Needed: one piece that holds down a robotic wrist's two tilt motors and bears the axle on which the hand swings. Datum: the motors' common line, x along it, y rearward, z up; mm.
- Motors: tops at z 5, 12 wide, either side of x = 0.
- Cradle: top z −2.8, rear face y 8.5, deck behind it z −6.6. M3 inserts at (0, −2) in the cradle and (±23, 15) in the deck.
- Axle: 5 diameter, along x at z 29.6. Gear sectors turn with it, inner faces x ±30.5. Their height over the motors sets the gear mesh.
- Pinions: radius 5.1, from x ±30 outward.
- Twelve 0.9 mm leads run down behind the axle to (9.5, 8.5).
- Tilt motors' two connectors: on the deck, x −7.5 to 3.9, y 8.6 to 24.4. The motors' four leads reach them from x −14.
- Room: the tilting hand's walls come to y ±10.6 above the motors, and down to z 1.4 over the deck.
- Axle load: 24 N up, 100 N fore and aft.

The gear mesh depends on the height of the axle over the motors, so I let the same print sit on the motor tops and carry the axle, 24.6 mm higher. PLA is enough: 100 N at that lever is 2.5 N·m, and the tower is 60.4 mm long and at least 14.1 mm thick at the bottom, so it sees under 2 MPa. It is printed standing on one end, so that tower and foot bend along the layers.

The axle's bore is drilled to 5.1 mm in one pass through the full length, which lines up both ends. The clamp stops 0.3 mm short of each sector and is relieved round the pinions.

One screw goes down between the motors. Two more hold a foot that reaches behind the cradle and is located by its rear face. The foot's top stays at z 0.7, under the swinging hand. A channel 32 mm wide down the back takes the leads and clears the connectors.

The model, in build123d:

```python
"""Tilt clamp. The motors' line, z 0 in the brief, lies at z 63.6 here."""

from build123d import *

PLAY = 0.3  # between printed faces
SNUG = 0.1  # a side, round a motor
LEAD_IN = 0.5
FAR = 300  # length of a cut that goes right through
N20_W = 12
N20_H = 10
M2, M3 = 2, 3
FIXING = {M2: (2.4, 4.4, 3, 4), M3: (3.4, 6.5, 4, 5)}
MIDDLE_TOP = 57
TILT_MOTOR_Z, TILT_X = 63.6, 29  # the tilt motors' line, and the gearbox faces on it
CRADLE_D = 17
CRADLE_H = 3.8
CRADLE_TOP = MIDDLE_TOP + CRADLE_H
MODULE = 0.8
PINION_TEETH = 10
SECTOR_TEETH = 64
SHIFT = 0.4
TILT_Z = TILT_MOTOR_Z + MODULE * (PINION_TEETH + SECTOR_TEETH) / 2
PINION_R = MODULE * (PINION_TEETH / 2 + 1 + SHIFT)
PINION_GAP, PINION_W = 1, 5  # from the gearbox's face
SECTOR_T = 4
AXLE_D = 5
AXLE_L = 65
AXLE_BORE = AXLE_D + SNUG
SECTOR_X = (AXLE_L - SECTOR_T) / 2  # the sectors' inner faces
CLAMP_Z, CLAMP_X = TILT_MOTOR_Z + N20_H / 2, SECTOR_X - PLAY
CLAMP_HALF, CLAMP_HEAD, CLAMP_BACK, CLAMP_FOOT_TOP = 9.6, 7, 20, 64.3
CLAMP_WAY = (16, 4.5)  # the leads' channel down its back: half width, floor
FOOT_SCREWS = [(-23, 15), (23, 15)]
FOOT_SEAT = 61
CLAMP_SCREW = (0, -2)
CLAMP_SEAT = 75.5
TILT_MOTORS = [Pos(way * TILT_X, 0, TILT_MOTOR_Z) * Rot(-90, 0, 0) * Rot(0, way * 90, 0) for way in (-1, 1)]


def block(x, y, z):
    """A box between three pairs of limits."""
    with BuildPart() as box:
        with Locations((min(x), min(y), min(z))):
            Box(abs(x[1] - x[0]), abs(y[1] - y[0]), abs(z[1] - z[0]), align=Align.MIN)
    return box.part


def rod(d, start, end):
    with BuildPart() as bar:
        with BuildSketch(Plane(start, z_dir=Vector(end) - Vector(start))):
            Circle(d / 2)
        extrude(amount=(Vector(end) - Vector(start)).length)
    return bar.part


def bore(d, start, end, both=False):
    """A hole with a lead-in at its start, or at both ends."""
    length, r = (Vector(end) - Vector(start)).length, d / 2
    far_end = [(r, length - LEAD_IN), (r + LEAD_IN, length)] if both else [(r, length)]
    with BuildPart() as hole:
        with BuildSketch(Plane.XZ):
            Polygon((0, 0), (r + LEAD_IN, 0), (r, LEAD_IN), *far_end, (0, length), align=None)
        revolve(axis=Axis.Z)
    return Plane(start, z_dir=Vector(end) - Vector(start)).location * hole.part


clear, counterbore, _, _ = FIXING[M3]
side, heel, ledge = N20_W / 2 + SNUG, CRADLE_D / 2 + SNUG, CRADLE_TOP + PLAY
with BuildPart() as clamp:
    with BuildSketch(Plane.YZ) as profile:  # a tower over the motors, and a foot that the cradle's back locates
        Polygon((-CLAMP_HALF, CLAMP_Z), (side, CLAMP_Z), (side, ledge), (heel, ledge), (heel, MIDDLE_TOP + LEAD_IN), (heel + LEAD_IN, MIDDLE_TOP),
                (CLAMP_BACK, MIDDLE_TOP), (CLAMP_BACK, CLAMP_FOOT_TOP), (CLAMP_HALF, CLAMP_FOOT_TOP), (CLAMP_HALF, CLAMP_SEAT),
                (CLAMP_HEAD, TILT_Z + CLAMP_HEAD), (-CLAMP_HEAD, TILT_Z + CLAMP_HEAD), (-CLAMP_HALF, CLAMP_SEAT), align=None)
        fillet(profile.vertices().group_by(Axis.Y)[-1], CLAMP_HEAD - 1)
        fillet(profile.vertices().sort_by_distance((CLAMP_HALF, CLAMP_FOOT_TOP, 0))[0], 1)
    extrude(amount=CLAMP_X, both=True)
    chamfer(clamp.edges().filter_by(Axis.Y).group_by(Axis.Z)[-1], LEAD_IN)
    add(block((-CLAMP_WAY[0], CLAMP_WAY[0]), (CLAMP_WAY[1], FAR), (0, FAR)), mode=Mode.SUBTRACT)
    add(bore(AXLE_BORE, (-CLAMP_X, 0, TILT_Z), (CLAMP_X, 0, TILT_Z), both=True), mode=Mode.SUBTRACT)
    for motor in TILT_MOTORS:  # relief round each pinion
        add(motor * rod(2 * (PINION_R + LEAD_IN), (0, 0, 0), (0, 0, PINION_GAP + PINION_W)), mode=Mode.SUBTRACT)
    for (x, y), seat in (*((at, FOOT_SEAT) for at in FOOT_SCREWS), (CLAMP_SCREW, CLAMP_SEAT)):
        add(rod(clear, (x, y, MIDDLE_TOP), (x, y, seat)), mode=Mode.SUBTRACT)
        add(rod(counterbore, (x, y, seat), (x, y, FAR)), mode=Mode.SUBTRACT)

result = clamp.part
```
